A robot's nose cover is a formed shell that slides on from the front, over a flat floor sheet. Spray from the wheels must not get in between them. Datum: the floor's upper face, at the middle of the locker wall behind the nose; y forward, in mm.

- Nose: 4 thick. At 8 above the floor its outside reaches y 253 in the middle, and the front leans rearward by 10 degrees as it rises. It runs in an arc to creases at x ±265, 14 further back, then flat to corners at x ±390, 45 back, which are rounded to a radius of 8 inside. From there the flanks widen rearwards by 1 degree.
- The nose's lower edge clears the floor by 1.
- A flange inside the nose's rear rim passes 8.5 above the floor.
- From y 4 back to the wall another seal takes over.
- The cover comes off for service, so this part stays on the floor.
- 60 a year.

The gap is at the nose's foot and the cover moves along the floor, so I seal against the inside of its wall rather than under its edge. A soft strip on the floor does that, and the nose slides against its outer side. The strip is glued down, or the nose would drag it along.

It is cut from 8 mm closed-cell foam, which doesn't soak up water. Cut as one U that follows the nose's plan, it has no joints at the corners, where a straight strip would kink and leak.

The strip is 8 mm wide, and its outer edge is drawn 2.2 mm beyond the inside of the wall at the strip's top. The nose therefore squeezes it there by about a quarter, which takes up what a formed shell is out. As the front leans, in its middle the squeeze falls to 1 mm, an eighth, at the nose's lower edge, so there the strip's upper half does most of the sealing. At 8 mm high it passes under the flange with 0.5 mm to spare. Both ends stop at y 4, where the next seal begins.

The model, in CadQuery:

```python
"""Bay seal. Lies on the bay's floor; the nose slides against its outer edge.

Here y points rearward and the locker wall stands at y -265. The strip's underside, on the floor, is z = 0; the heights among the sizes count from the road.
"""

import math
import cadquery as cq

HALF_WIDTH = 390
NOSE_WALL = 4
DRAFT = 1
NOSE_EDGE_R = 9
CREASE_X, CREASE_BACK, CORNER_BACK = 265, 14, 45  # in plan the front is an arc between two creases, then two flat facets
LOCKER_FRONT = -265
WAIST_Z = 523
NOSE_LINE = ((-519, WAIST_Z), (-437, 980))
TUBE = 30
TOP_Z = 505
SHEET = 2
BAY_Z = TOP_Z + TUBE / 2
BAY_SEAL = 8
RIM_GAP = 4


def tan(degrees):
    return math.tan(math.radians(degrees))


FACET_ANGLE = math.degrees(math.atan2(CORNER_BACK - CREASE_BACK, HALF_WIDTH - CREASE_X))


def on_front(line, z):
    """The y of a front cover's leaning middle line at z."""
    (y0, z0), (y1, z1) = line
    return y0 + (z - z0) * (y1 - y0) / (z1 - z0)


def bay_plan(inset, rear, z=WAIST_Z):
    """The nose's plan near its foot, so far inside its outer face, as thick as the seal."""
    front, half = on_front(NOSE_LINE, z) + inset, HALF_WIDTH - inset
    flank = [(CREASE_X, front + CREASE_BACK), (half, front + CORNER_BACK - inset * tan(FACET_ANGLE)), (half + (rear - front - CORNER_BACK) * tan(DRAFT), rear)]
    return (
        cq.Workplane("XY")
        .moveTo(-CREASE_X, flank[0][1])
        .threePointArc((0, front), flank[0])
        .polyline(flank[1:] + [(-x, y) for x, y in reversed(flank[1:])], includeCurrent=True)
        .close()
        .extrude(BAY_SEAL)
        .edges("|Z")
        .filter(lambda e: abs(e.Center().y - flank[1][1]) < 0.01)
        .fillet(NOSE_EDGE_R)
    )


rear, inset, top = LOCKER_FRONT - RIM_GAP, NOSE_WALL - 2.2, BAY_Z + SHEET + BAY_SEAL
seal = bay_plan(inset, rear, top).cut(bay_plan(inset + BAY_SEAL, rear, top))

result = seal
```
